- This is the port through which a turbomolecular pump is vented to air, by hand and possibly at full speed.
- Distances are radial, from the pump's axis.
- Flow: about 15 mbar·L/s of air, so that pressure in the pump, which holds about 1 L, rises by about 15 mbar/s and the blades survive. To be tested.
- Envelope: 304L wall from 57 to 69 mm, with a 14 mm radial hole. Level with the hole, a gallery 10 mm high runs round the inside of the wall, cut out to 59 mm; it spreads the air. The joint must be vacuum-tight. Stay outside 57 mm, where the blade stack's bore begins.
- Outer end: KF10 flange, 30 mm across, sealing face at 85 mm. It takes a 12 mm centring ring entering 2.05 mm and a hinged clamp with 15° jaws, which reaches 6.5 mm behind the face.
- Handling: 100 N sideways on the clamp's lever, 43 mm beyond the face.
- High vacuum inside, room air outside; no paint or zinc plating.
- Quantity: 600 a year.

The flow limit is built into the metal, so the user cannot open the vent too far. A 0.3 mm orifice has 0.071 mm² of area; choked air passes about 0.2 L/s per mm², which gives 0.071 × 0.2 × 1000 = 14 mbar·L/s. The open 10 mm bore would pass about 1,100 times as much.

Even 0.4 mm would be too much: 0.126 × 0.2 × 1000 = 25 mbar·L/s. The pump holds only about 1 L, so its pressure would rise by about 25 mbar/s, two-thirds over the limit.

The stub is turned from 304L bar, which welds to the envelope and needs no coating. The orifice goes through a 1.5 mm end wall, so the fine drill cuts five diameters deep, which can still be drilled in short pecks.

- **Tube:** 13.94 mm outside, an easy fit in the 14 mm hole. It ends at 59 mm and is TIG welded from inside. That leaves 2 mm for the bead before the stack's bore, and no crevice facing the vacuum.
- **Flange:** 3 mm rim, 15° back for the jaws and a 12.2 × 2.5 mm recess for the centring ring.
- **Strength:** 100 N acts 59 mm from the envelope wall. The tube there sees 5,900 / 195 = 30 MPa in bending, well below yield.

CAD program (CadQuery, mm):

```python
"""Vent stub."""

from math import radians, tan
import cadquery as cq

SLIP = 0.06
KF10 = (30, 12.2, 14, 10)
KF_RIM = 3
KF_RECESS_H = 2.5
KF_SLOPE = tan(radians(15))
VENT_R = 85
ORIFICE_D, ORIFICE_L = 0.3, 1.5  # holds venting to about 14 mbar/s, which spares the blades
GALLERY_D = 118


def kf_flange(outer, recess, tube, bore):
    """Half section of a KF flange that faces +z at z = 0."""
    back = KF_RIM + KF_SLOPE * (outer - tube + SLIP) / 2
    return [
        ((tube - SLIP) / 2, -back),
        (outer / 2, -KF_RIM),
        (outer / 2, 0),
        (recess / 2, 0),
        (recess / 2, -KF_RECESS_H),
        (bore / 2, -KF_RECESS_H),
    ]


_, _, tube, bore = KF10
end = GALLERY_D / 2 - VENT_R
stub = (
    cq.Workplane("XZ")
    .polyline([
        (ORIFICE_D / 2, end),
        ((tube - SLIP) / 2, end),  # through the envelope's wall, welded inside
        *kf_flange(*KF10),
        (bore / 2, end + ORIFICE_L),
        (ORIFICE_D / 2, end + ORIFICE_L),
    ])
    .close()
    .revolve(360, (0, 0), (0, 1))
)

result = stub
```
